A spraying drone has two-bladed rotors with folding blades. This is the blade for those that turn clockwise, seen from above.

It swings on an upright 10 mm post, 37 mm from the rotor's axis. A bronze bush, 10 x 13 x 12 mm, goes into the blade and runs on the post; the room between the thrust washers is 12 mm high, and a wave washer above them lets it grow by 0.4 mm. The motor's top lies 13.5 mm below the middle of that room, and the blade must fold over it by 90° either way: for stowing, one of a rotor's two blades folds back and the other forward. The bar that carries the post is 20 mm wide, and its top lies 6.5 mm below the same middle.

The next rotor's axis is 700 mm away, and tips must pass at least 60 mm apart. A rotor lifts 42 N at 4,300 rpm for minutes and 75 N at 5,800 rpm for seconds. Allow 2.1 kN of outward pull on the post at the higher speed.

Blades get wet with crop chemicals and are replaced after knocks, so they must be alike. Yearly need: 1,200.

Pull governs the root and lift the rest. I mould the blade in PA6-GF30: at 1,200 a year the tool pays, and the pieces come out alike.

The eye is 25 mm across and 12 mm high, with a 13.1 mm bore for the bonded bush. Its two sides carry 2.1 kN on about 143 mm², 15 MPa on average. The peak at the bore is higher and has to be tested with moist nylon.

The tip lies 275 mm from the pivot, 312 mm from the rotor's axis, so neighbours pass 76 mm apart. Seen from above, the blade is widest, 53 mm, from 62 to 85 mm out. Pitch falls from 15° at 62 mm to about 5° at 220 mm, because the outer part moves faster. The lowest edge stays about 4 mm above the motor. It lies lower than the top of the bar, so the blade folds back only until it meets the bar, at about 128°. Forward it swings about 154°, until it meets its fellow; stowing takes 90° either way.

The neck thickens gradually into the eye. Three grooves from below, along the pull, core it so that it cools evenly. Both edges end in a narrow land, where the mould parts.

The model, in CadQuery:

```python
"""Blade CW."""

import cadquery as cq

ROOT_D = 25
ROOT_H = 12
ROOT_BORE = 13.1
BLADE_ROWS = [  # distance from the pivot; y of leading and trailing edge; thickness; z of leading and trailing edge; land of the edges
    (0, 12, -12, 10.6, 0, 0, 9), (14, 11.5, -13.5, 8.4, 0.3, -0.3, 5.5), (28, 12.5, -19, 6, 3, -4.2, 2.4), (43, 15, -28, 4.6, 5.5, -8.5, 1.1),
    (62, 18, -35, 4.2, 5.5, -8.7, 0.9), (85, 18, -35, 4, 5.1, -6.2, 0.9), (115, 18, -31, 3.6, 4.4, -3.4, 0.9), (150, 16, -26, 3.2, 3.8, -1.3, 0.9),
    (185, 14, -21, 2.8, 3.6, 0.3, 0.9), (220, 11, -17, 2.4, 3.4, 1.1, 0.9), (248, 8, -13, 2, 3.1, 1.6, 0.9), (266, 4, -10, 1.8, 2.8, 1.8, 0.9), (275, -1, -7, 1.5, 2.3, 1.9, 0.9)]
BLADE_CAMBER = 0.035
CORE_GROOVES, CORE_L, CORE_W, CORE_TOP = ((6.5, -7, 11), (10, 0, 6), (6.5, 7, 3)), 30, 1.8, 1.5  # start and slope of the grooves that core the neck from below, along the pull, and fade out


def camber_point(row, u):
    """The point of a blade section's mean line at the share u of its chord."""
    x, y_lead, y_trail, _, z_lead, z_trail, _ = row
    bow = 4 * BLADE_CAMBER * (y_lead - y_trail) * u * (1 - u) * min(1, x / BLADE_ROWS[3][0]) ** 2
    return cq.Vector(x, y_lead + (y_trail - y_lead) * u, z_lead + (z_trail - z_lead) * u + bow)


def blade_section(row):
    """An aerofoil with lands on both edges, where the mould parts; toward the root they widen until the neck is nearly as full as the eye."""
    thick, land = row[3], row[6]
    shares = (0, 0.04, 0.12, 0.3, 0.5, 0.75, 1)
    fullness = (0, 0.42, 0.78, 1, 0.88, 0.5, 0)
    upper, lower = ([camber_point(row, u) + cq.Vector(0, 0, side * (land + (thick - land) * f) / 2) for u, f in zip(shares, fullness)] for side in (1, -1))
    steps = list(range(len(shares)))
    return cq.Wire.assembleEdges([
        cq.Edge.makeSpline(upper, parameters=steps),
        cq.Edge.makeLine(upper[-1], lower[-1]),
        cq.Edge.makeSpline(lower[::-1], parameters=steps),
        cq.Edge.makeLine(lower[0], upper[0]),
    ])


def blade_grooves():
    grooves = []
    for x, y, slope in CORE_GROOVES:
        top = cq.Workplane(cq.Plane(cq.Location((x, y, CORE_TOP), (0, slope, 0))))
        bottom = cq.Workplane("XY", origin=(x, y, -ROOT_H))
        grooves.append(cq.Solid.makeLoft([
            plane.center(CORE_L / 2, 0).slot2D(CORE_L + width, width).val()
            for plane, width in ((top, CORE_W), (bottom, CORE_W + 0.6))
        ]))
    return cq.Workplane().newObject(grooves)


def make_blade_ccw():
    eye = cq.Workplane("XY").circle(ROOT_D / 2).extrude(ROOT_H / 2, both=True, taper=1)
    return (
        cq.Workplane(obj=cq.Solid.makeLoft([blade_section(row) for row in BLADE_ROWS]))
        .union(eye)
        .cut(cq.Workplane("XY").cylinder(2 * ROOT_H, ROOT_BORE / 2))
        .cut(blade_grooves())
    )


result = make_blade_ccw().mirror("XZ")
```
